A child's finger and thumb turn this knob to lower and raise a toy drill. Distances run forward from the bearing's front face, a flat ring 15 mm across.

- Shaft end: from 0.15 to 4.5 mm, 4.5 mm across, with two flats 3.3 mm apart. Narrow crush ribs on it stand out to 4.85 and 3.65 mm. Behind it the shaft is 5.4 mm across, and this shoulder stops the knob at 0.15 mm.
- The knob must not rub on the bearing.
- Normal drilling takes 33 N mm, at no more than about 5 N of finger force.
- A child may turn it against the drill's stop with 0.15 N m.
- It is pressed on once by hand, and must not slip round or come off.
- There is free room all round and in front. 100,000 a year.

Finger force sets the diameter. At 18.5 mm, drilling takes 33 / 9.25 = 3.6 N at the rim. Twenty rounded ribs around the edge keep small fingers from slipping.

The bore is 4.6 mm with flats 3.4 mm apart, free on the shaft but tight on its crush ribs. The flats carry the twist. For 150 N mm, acting about 2.1 mm apart, each takes 71 N on half its face, 1.55 × 4.35 mm, or about 11 MPa on average. ABS bears that, even at twice the mean toward the edge.

The knob is 8.35 mm long, a cup with a 1.6 mm floor and a central hub, because a solid knob would sink and cool slowly. The hub rises 5.15 mm, past the shaft's end, so the whole seat is used. The back stays 0.15 mm clear of the bearing.

It is injection moulded in two plates, parted at the back, and a pin forms the keyed bore.

CAD program (FreeCAD, mm):

```python
"""Knob. Forward is +y, and the bearing's front face lies at y = 11."""

from math import radians, tan

import FreeCAD as App
import Part
from FreeCAD import Vector

draft = 0.6
boss_y = 10
bush_flange_t = 1
key_d = 4.6
key_flat = 1.7
end_float = 0.15
knob_d, knob_start, knob_end, knob_hub, knob_ribs = 18.5, boss_y + bush_flange_t + end_float, 19.5, 16.3, 20
origin, forward = Vector(0, 0, 0), Vector(0, 1, 0)


def lean(depth):
    """How far a drafted wall leans over that depth."""
    return depth * tan(radians(draft))


def turn(profile):
    """Revolves (radius, position) points about the y axis."""
    points = [Vector(radius, y, 0) for radius, y in profile]
    return Part.Face(Part.makePolygon(points + points[:1])).revolve(origin, forward, 360)


def key_section(start, end):
    """The seat with two flats that carries the knob's torque."""
    depth = end - start
    core = Part.makeCone(key_d / 2, key_d / 2 - lean(depth), depth, Vector(0, start, 0), forward)
    tip = key_flat - lean(depth)
    points = [Vector(-key_d, y, z) for y, z in [(start, -key_flat), (end, -tip), (end, tip), (start, key_flat)]]
    flats = Part.Face(Part.makePolygon(points + points[:1])).extrude(Vector(2 * key_d, 0, 0))
    return core.common(flats)


r, floor = knob_d / 2, knob_start + 1.6
knob = turn([(0, knob_start), (r - 0.7, knob_start), (r - 0.7 - lean(8), knob_end - 0.4), (r - 1.1, knob_end), (r - 2, knob_end), (r - 2.4, floor),
             (4, floor), (3.7, knob_hub), (0, knob_hub)])
# the seam runs between two ribs
knob = knob.rotated(origin, forward, 180 / knob_ribs)

rib_l = knob_end - 1 - knob_start
rib = Part.makeCone(0.8, 0.8 - lean(rib_l), rib_l, Vector(0, knob_start, -(r - 0.8)), forward)
ribs = [rib.rotated(origin, forward, i * 360 / knob_ribs) for i in range(knob_ribs)]
knob = knob.fuse(ribs).removeSplitter()
knob = knob.cut(key_section(knob_start, knob_hub)).removeSplitter()

result = knob
Part.show(result)
```
